On a robot vacuum's right side a curved panel carries the speaker, main switch and charging jack. Measure r from the robot's upright axis, u forward from the panel's middle and z from the floor, in mm. Speaker, switch and jack all face the way the panel's middle does; their r is a depth along that line, not a radius.

- It closes an opening from z 18 to 71, 68.4 wide at the bottom and 67.3 at the top, in a skirt of outer radius about 162.
- The lower shell has a groove, r 157.3 to 159.6, bottom z 15.2. The upper shell has a slot, r 157.1 to 159.2, reaching up from z 71. The shells close vertically.
- Speaker: 28 across at (u 9, z 35), rim at r 155.5; sound must get out.
- Slide switch at (-13, 62): flange at r 153.5, 2.2 screws 26 apart in u. Its knob, 17.6 × 10.4, moves 2 along u.
- Jack: 7 across at (22, 63), front at r 157.5, for a 3.5 plug.
- Bumps against furniture. 30,000 a year.

The two shells already offer a groove below and a slot above, so the panel needs no screws of its own. A tongue on each edge is trapped when the shells close. It is an ABS moulding, 67 mm wide and about 2.2 mm thick, curved to the skirt.

Behind it stand the seats. A ring of 24.4 mm bore carries the speaker's rim, which is glued to it. Two bosses take the switch's screws. A 12 mm collar with a 7.2 mm bore takes the jack, which is glued in against a shoulder. The switch's window is 20.2 × 11.2 mm, enough for the knob and its 2 mm of travel. Round the jack the face has a flat-floored recess 10 mm across, which lets the plug's body in to 1 mm ahead of the jack. A cone about 8 mm wide at the face and 4.6 mm at its floor would stop a body 8 mm across 2.3 mm ahead of the jack. The collar is wider than the recess, so that 1 mm of wall joins the recess's floor to the face all round.

Five level grooves, 48 mm long, cross the outside but don't go through the wall. Only where the lower four pass in front of the speaker are they cut through, 2.8 mm high. The sound openings disappear in the pattern that way. All these features open along one direction.

The model, in build123d:

```python
"""Switch panel."""

from build123d import *

DRAFT = 0.6
SMALL_PILOT = 1.75
BODY_R = 161.5
SEAM = 18
DECK_LOW = 74.8
RIM_TOP = 82
PANEL_W = 67
PANEL_TOP = 71
SPEAKER_AT, SWITCH_AT, JACK_AT = (9, 35), (-13, 62), (22, 63)  # on the right panel: toward the front, height
PANEL_SEAT, PANEL_GROOVES = 156.5, [25 + 6.6 * k for k in range(5)]


def disc(d, *places):
    with BuildSketch() as outline:
        with Locations(*(places or [(0, 0)])):
            Circle(d / 2)
    return outline.sketch


def rect(u0, u1, v0, v1, r=0):
    with BuildSketch() as outline:
        with Locations(((u0 + u1) / 2, (v0 + v1) / 2)):
            if r:
                RectangleRounded(abs(u1 - u0), abs(v1 - v0), r)
            else:
                Rectangle(abs(u1 - u0), abs(v1 - v0))
    return outline.sketch


def rects(w, h, *places, r=0):
    return [rect(u - w / 2, u + w / 2, v - h / 2, v + h / 2, r) for u, v in places]


def oval(w, h, place=(0, 0)):
    with BuildSketch() as outline:
        with Locations(place):
            SlotOverall(max(w, h), min(w, h), rotation=0 if w > h else 90)
    return outline.sketch


def poly(*corners):
    """A polygon; a third number rounds that corner."""
    points = [c[:2] for c in corners]
    if sum(a[0] * b[1] - a[1] * b[0] for a, b in zip(points, points[1:] + points[:1])) < 0:
        points.reverse()
    with BuildSketch() as outline:
        Polygon(*points, align=None)
        for u, v, r in (c for c in corners if len(c) > 2):
            fillet(outline.vertices().sort_by_distance((u, v, 0))[0], r)
    return outline.sketch


def drafted(sketches, start, end, draft=DRAFT, along="Z"):
    """Extrusions from start to end that narrow by the draft angle."""
    plane, way = {"Z": (Plane.XY, 1), "X": (Plane.YZ, 1), "Y": (Plane.XZ, -1)}[along]
    run, solids = plane.z_dir * (end - start) * way, []
    for sketch in sketches if isinstance(sketches, list) else [sketches]:
        for face in sketch.faces():
            foot = plane.offset(start * way)
            solid = Solid.extrude(face.moved(foot.location), run)
            if draft:
                sides = [f for f in solid.faces() if abs(f.normal_at().dot(plane.z_dir)) < 0.5]
                solid = solid.draft(sides, Plane(foot.origin, z_dir=run), draft)
            solids.append(solid)
    return solids


def pocket(sketches, start, end, draft=DRAFT, along="Z"):
    add(drafted(sketches, start, end, draft, along), mode=Mode.SUBTRACT)


def holes(d, places, start, end, along="Z"):
    pocket(disc(d, *places), start, end, 0, along)


def turned(*corners, sweep=360, start=0):
    """A profile of (radius, z) revolved about Z."""
    return Solid.revolve(poly(*corners).face().moved(Plane.XZ.location).rotate(Axis.Z, start), sweep, Axis.Z)


def panel_blank():
    """A side panel, +x outward, with a tongue above and below."""
    lean = lambda z: (z - SEAM) * 0.7 / (RIM_TOP - SEAM)
    out = BODY_R + 0.3
    top = PANEL_TOP - 0.2
    with BuildPart() as panel:
        add(turned((out, SEAM + 0.1), (out - lean(top), top - 0.1), (159.1, top), (159.1, DECK_LOW - 0.1), (157.3, DECK_LOW), (157.3, top - 2), (out - 2.2 - lean(top), top - 3.5),
                   (out - 2.2, SEAM + 3.5), (157.5, SEAM + 2), (157.5, 15.4), (159.4, 15.45), (159.4, SEAM), sweep=30, start=-15))
        add(drafted(rect(-PANEL_W / 2, PANEL_W / 2, 0, RIM_TOP), 150, 165, DRAFT, "X"), mode=Mode.INTERSECT)
    return panel.part


with BuildPart() as panel:
    add(panel_blank())
    slots = [oval(48, 3.8, (3, z)) for z in PANEL_GROOVES]
    skin = turned((BODY_R - 1, SEAM), (165, SEAM), (165, 60), (BODY_R - 1.4, 60), sweep=30, start=-15)
    add([(s & skin).solid() for s in drafted(slots, 163, 154, 2, "X")], mode=Mode.SUBTRACT)
    # seats of the speaker, the main switch and the charging jack
    behind = turned((140, SEAM), (BODY_R - 1.6, SEAM), (BODY_R - 2, PANEL_TOP), (140, PANEL_TOP), sweep=30, start=-15)
    seats = [disc(28, SPEAKER_AT) - disc(24.4, SPEAKER_AT), disc(4.6, *[(SWITCH_AT[0] + u, SWITCH_AT[1]) for u in (-13, 13)]), disc(12, JACK_AT)]
    add([(s & behind).solid() for start, collar in zip((PANEL_SEAT - 1, PANEL_SEAT - 3, PANEL_SEAT - 3), seats) for s in drafted(collar, start, 163, -1, "X")])
    pocket([oval(48, 2.8, (3, z)) & disc(24, SPEAKER_AT) for z in PANEL_GROOVES[:4]], 163, 154, 0, "X")
    holes(SMALL_PILOT, [(SWITCH_AT[0] + u, SWITCH_AT[1]) for u in (-13, 13)], PANEL_SEAT - 3, PANEL_SEAT + 2, "X")
    pocket(rects(20.2, 11.2, SWITCH_AT, r=1.5), 163, 155, along="X")
    pocket(disc(7.2, JACK_AT), PANEL_SEAT - 3, PANEL_SEAT + 1, along="X")
    holes(4.2, [JACK_AT], PANEL_SEAT + 1, 163, "X")
    pocket(disc(10, JACK_AT), PANEL_SEAT + 4.5, PANEL_SEAT + 2, along="X")  # flat recess for the plug's body

result = panel.part
```
